We need a one-piece wall round the nose of a drone's body, from the left front arm to the right one. It works in spray and detergent and only has to seal. Volume: 100 a year.

From the body's centre (x forward, y left, mirrored in y), the two plates' edge has corners at (290, 126), (297, 78) and (145, 50), rounded to radii of 28, 18 and 46, so the nose has two lobes with a notch between. The plates are 40 apart, with 2 mm foam on each that wants a third of squeeze. Spacers of 6 diameter stand at (283, 116) and (150, 47). A 6 mm thick upright spar ends at x = 230, y = 74, close beside the notch's edge.

Each arm leaves at (244, 156), 57.5° from x. Its collar has a flange 50 wide, 5 to 12 inboard of that point, then a pad 37 wide with 3 mm foam on its flank, to be squeezed to 2.

The wall follows both lobes and the notch without a joint, since each joint would be one more leak. That shape, at 100 a year, is a job for powder printing in PA12, with paint to close the pores.

It is 3 thick and 37.3 high, so each gasket is pressed from 2 to 1.35. Bosses of 13 slip over the four spacers, and 9.4 pips on them reach both plates and keep the wall centred.

On each side the wall runs more than 150 unheld between its two spacers. The spar's end happens to lie close to it, so a 15 mm boss there has a slot 6.5 wide, open to the rear. It slips over the 6 mm spar and steadies the wall without another screw.

The ends stop 2 from the arms' pads, for the foam, and hook 3 behind the collars' flanges.

The part in FreeCAD (millimetres):

```python
"""Nose band."""

import math
import FreeCAD as App
import Part
from FreeCAD import Vector

GAP = 40
TAIL_X, NOTCH_X, EAR = -183, 145, 29
BAND_WALL = 3
GASKET_GAP = 1.35
SEAL_GAP = 2
BAND_H, COLLAR_PAD_W = GAP - 2 * GASKET_GAP, 37  # a pad on each arm's collar carries the band's seal line across its opening
BAND_OPENING = COLLAR_PAD_W + 2 * SEAL_GAP
NOSE_BOLTS = [(283, 116), (150, 47)]
BAND_BOSS_D = 13
PIP_D = 9.4
SPACER_HOLE = 6.5
HOOK_T = 2.5
HOOK_LAP = 3
SPAR_Y = 74
SPAR_NOSE = 227
SPAR_T = 6
SPAR_BOSS_D = 15
SPAR_SLOT = SPAR_T + 0.5
FRONT_ROOT, FRONT_ANGLE = (244, 156), 57.5
REAR_ROOT, REAR_ANGLE = (-178, 122), 135
CLAMP_W = 50
COLLAR_AT = -8.5
COLLAR_FACE = -5
COLLAR_BACK = 2 * COLLAR_AT - COLLAR_FACE


def both(points):
    """Each point and its mirror image across the centre line."""
    return [(x, side * y) for x, y in points for side in (1, -1)]


def in_plan(place, x, y=0):
    p = place.multVec(Vector(x, y, 0))
    return p.x, p.y


ARMS = [App.Placement(Vector(root[0], side * root[1], 0), App.Rotation(Vector(0, 0, 1), side * angle))
        for root, angle, side in ((FRONT_ROOT, FRONT_ANGLE, -1), (REAR_ROOT, REAR_ANGLE, 1),
                                  (FRONT_ROOT, FRONT_ANGLE, 1), (REAR_ROOT, REAR_ANGLE, -1))]


def rounded(corners):
    """A polygon of (x, y, radius) corners."""
    points = [Vector(x, y, 0) for x, y, radius in corners]
    arcs = []
    for i, (x, y, radius) in enumerate(corners):
        corner = points[i]
        a = (points[i - 1] - corner).normalize()
        b = (points[(i + 1) % len(points)] - corner).normalize()
        half = a.getAngle(b) / 2
        reach = radius / math.tan(half)
        middle = (a + b).normalize() * (radius / math.sin(half) - radius)
        arcs.append((corner + a * reach, corner + middle, corner + b * reach))
    edges = []
    for arc, following in zip(arcs, arcs[1:] + arcs[:1]):
        edges.append(Part.Arc(*arc).toShape())
        edges.append(Part.LineSegment(arc[2], following[0]).toShape())
    return Part.Face(Part.Wire(edges))


def symmetric(half):
    """The whole outline from its corners on the +y side."""
    return rounded(half + [(x, -y, radius) for x, y, radius in half[::-1]])


def bore(d, places, depth):
    """Round holes (or bosses), centred on the band's mid-plane."""
    return [Part.makeCylinder(d / 2, depth, Vector(x, y, -depth / 2)) for x, y in places]


def upright(face):
    """A face in plan, extruded to the height of the band."""
    return face.translated(Vector(0, 0, -BAND_H / 2)).extrude(Vector(0, 0, BAND_H))


def body_outline():
    front, rear = ARMS[2], ARMS[1]
    return symmetric([(TAIL_X, 86, 20), (*in_plan(rear, 0, EAR), 5), (*in_plan(rear, 0, -EAR), 5), (-146, 134, 15), (195, 156, 40),
                      (*in_plan(front, 0, EAR), 5), (*in_plan(front, 0, -55), 28), (297, 78, 18), (NOTCH_X, 50, 46)])


def band_stretch(bolts):
    """The stretch of the rim between two arms that carries these bolts; each end hooks behind the arm's collar."""
    inner, lip = CLAMP_W / 2 + 0.5, CLAMP_W / 2 - HOOK_LAP
    end, back, front = BAND_OPENING / 2, COLLAR_BACK - HOOK_T, COLLAR_FACE + 0.2
    hook = [(-2, end), (-2, inner + HOOK_T), (back, inner + HOOK_T), (back, lip), (COLLAR_BACK, lip), (COLLAR_BACK, inner), (front, inner), (front, end)]
    outline = body_outline()
    rim = upright(outline).cut(upright(outline.makeOffset2D(-BAND_WALL)))
    hooks, openings = [], []
    for arm in ARMS:
        for side in (1, -1):
            points = [arm.multVec(Vector(x, side * y, 0)) for x, y in hook]
            hooks.append(upright(Part.Face(Part.makePolygon(points + points[:1]))))
        opening = Part.makeBox(BAND_OPENING / 2, BAND_OPENING, BAND_H,
                               Vector(-BAND_OPENING / 4, -BAND_OPENING / 2, -BAND_H / 2))
        openings.append(opening.transformed(arm.toMatrix()))
    rim = rim.fuse(bore(BAND_BOSS_D, bolts, BAND_H) + hooks).cut(openings)
    return [s for s in rim.Solids if s.isInside(Vector(*bolts[0], 0), 1e-6, True)][0]


def band(bolts):
    """A wall whose bosses slip over the spacers; pips on the bosses centre it between the gaskets."""
    part = band_stretch(bolts).fuse(bore(PIP_D, bolts, GAP))
    return part.cut(bore(SPACER_HOLE, bolts, GAP)).removeSplitter()


wall = band(both(NOSE_BOLTS))

# a slotted boss slips over the nose of each spar
spar_bosses = []
for x, y in both([(SPAR_NOSE, SPAR_Y)]):
    boss = Part.makeCylinder(SPAR_BOSS_D / 2, BAND_H, Vector(x, y, -BAND_H / 2))
    slot = Part.makeBox(SPAR_BOSS_D, SPAR_SLOT, BAND_H,
                        Vector(x + SPAR_SLOT / 2 - SPAR_BOSS_D, y - SPAR_SLOT / 2, -BAND_H / 2))
    spar_bosses.append(boss.cut(slot))

result = wall.fuse(spar_bosses).removeSplitter()
Part.show(result)
```
